This block is the hip of a drone's retracting leg. It joins the leg's tube to a pivot and a drive.

Datum: pivot axis, z up, x outboard.

- Pivot: 5.94 mm pin between side plates 25.4 mm apart.
- Leg tube: carbon, 20 mm outside. Its axis meets the pivot, and its end lies 12 mm from it. A 3 mm bolt crosses it, parallel to the pivot, 25 mm from the pivot. Lowered, it leans 24 degrees outward; raised, 75 degrees further.
- Drive: a nut slides along a line at z = 20, from x = 15.3 (lowered) to -15.3, with 2 mm of overrun. Its body is 13.6 mm long and 8 mm across; a 3.95 mm pin stands out at each end.
- Position: a magnet, 3 x 2 mm, 14 mm from the pivot toward the nut, faces one plate.
- Landing: 11 N m about the pivot, and 23 N m fore and aft from a load at the skid's end.
- Outdoors.
- 600 a year.

A pivot, a clamp and a lever at fixed angles in one stiff piece: I mill it from 6061-T6 bar in four set-ups and anodise it. It is 25 mm wide, which leaves 0.4 mm between the plates.

The lever points at the nut, 28.5 degrees above square to the tube. The nut's distance from the pivot changes from 20 to 25.2 mm, so its pins run in open slots 4.1 mm wide. A 14 mm gap between two ears clears the nut's body. At landing the pins push with 11 / 0.0252 = 437 N. Each slot's flank thickens from 3.45 mm at its tip to 4.9 mm at its root, 5.7 mm from the pin, and over two 5.5 mm ears that gives about 57 MPa in bending.

The tube sits 28 mm deep in a 20.1 mm socket. A 1.5 mm slit and an M3 screw close it on the tube, and the cross bolt keeps the tube from slipping or turning. The outer side is rounded to save mass.

The model, in CadQuery:

```python
"""Leg trunnion. Origin on the pivot, the strut along -Z. The nut's pins run in the forked lever."""

from math import atan2, cos, degrees, hypot, radians, sin
import cadquery as cq

LEAD_IN = 0.3
M3_HOLE = 3.4
M3_CLOSE = 3.2
SLOT_CORNER = 4.2
SPLAY = 24
RETRACT = 75
STRUT_D = 20
STRUT_TOP = 12
TOP_BOLT = 25
TRUNNION_W = 25
EAR_GAP = 14
LEG_PIN_D = 6
LEVER_SLOT = 4.1
LEVER_L, LEVER_W, CLAMP_L, LUG_X, PINCH_AT, SLIT_W, SLIT_AT, SAW_D = 29, 11, 40, -19, (-14.8, -34), 1.5, (-26, -27), 40
SLOT_R, EAR_Z, ROUND_L, SOCKET_D = 19.5, -5, 31, STRUT_D + 0.1
MAGNET_R = 14
MAGNET_D = 3
MAGNET_L = 2
LEVER_TURN = 90 - SPLAY - RETRACT / 2


def polar(r, angle):
    return r * cos(radians(angle)), r * sin(radians(angle))


def turn(point, angle):
    return polar(hypot(*point), degrees(atan2(point[1], point[0])) + angle)


def prism(corners, half):
    """A polygon on XZ, extruded both ways; a third number rounds that corner."""
    body = cq.Workplane("XZ").polyline([c[:2] for c in corners]).close().extrude(half, both=True)
    for x, z, radius in (c for c in corners if len(c) > 2):
        body = body.edges("|Y").edges(cq.selectors.NearestToPointSelector((x, 0, z))).fillet(radius)
    return body


def on_lever(along, across):
    return turn((along, across), LEVER_TURN)


def trunnion_blank():
    half = TRUNNION_W / 2
    return prism([(LUG_X, -CLAMP_L, 1), (half, -CLAMP_L), (half, -3, 6), (*on_lever(LEVER_L, -LEVER_W / 2), 2), (*on_lever(LEVER_L, LEVER_W / 2), 2),
                  (-4, 9, 8), (-half, 0, 8), (-half, -21, 6), (LUG_X, -28, 3)], half)


def lever_slot():
    return (
        cq.Workplane("XZ")
        .center(*on_lever(SLOT_R + 10, 0))
        .slot2D(20 + LEVER_SLOT, LEVER_SLOT, LEVER_TURN)
        .extrude(TRUNNION_W / 2, both=True)
    )


def ear_gap():
    """Room for the nut and its screw."""
    return (
        cq.Workplane("XY", origin=(28, 0, EAR_Z))
        .rect(40, EAR_GAP)
        .extrude(30)
        .edges("|Z")
        .fillet(SLOT_CORNER)
    )


half = TRUNNION_W / 2

cross_holes = (
    cq.Workplane("XZ")
    .circle(LEG_PIN_D / 2)
    .moveTo(*PINCH_AT)
    .circle(1.5)  # M3
    .moveTo(0, -TOP_BOLT)
    .circle(M3_CLOSE / 2)
    .extrude(half, both=True)
)

# the socket is round on its outer side
outer_round = (
    cq.Workplane("XY", origin=(0, 0, -CLAMP_L))
    .moveTo(0, -half)
    .threePointArc((half, 0), (0, half))
    .lineTo(TRUNNION_W, half)
    .lineTo(TRUNNION_W, -half)
    .close()
    .extrude(ROUND_L)
)

socket = cq.Workplane("XY", origin=(0, 0, -STRUT_TOP)).circle(SOCKET_D / 2).extrude(-CLAMP_L)

slit = (
    cq.Workplane("XZ")
    .center(SLIT_AT[0], SLIT_AT[1] - SAW_D / 2)
    .slot2D(2 * SAW_D, SAW_D, 90)
    .extrude(SLIT_W / 2, both=True)
)

pinch_clearance = cq.Workplane("XZ").center(*PINCH_AT).circle(M3_HOLE / 2).extrude(-half)

magnet_pocket = (
    cq.Workplane("XZ", origin=(0, half, 0))
    .center(*on_lever(MAGNET_R, 0))
    .circle(MAGNET_D / 2 + 0.05)
    .extrude(MAGNET_L)
)

trunnion = (
    trunnion_blank()
    .cut(cross_holes)
    .cut(lever_slot())
    .cut(ear_gap())
    .cut(outer_round)
    .cut(socket)
)

# lead-ins at the mouths of the socket and of the leg pin's hole
trunnion = trunnion.faces("<Z").edges("%CIRCLE").edges(cq.selectors.RadiusNthSelector(0)).chamfer(LEAD_IN)
trunnion = (
    trunnion.edges("%CIRCLE")
    .edges(cq.selectors.BoxSelector((-1, -half - 1, -1), (1, half + 1, 1)))
    .chamfer(LEAD_IN)
)

result = trunnion.cut(slit).cut(pinch_clearance).cut(magnet_pocket)
```
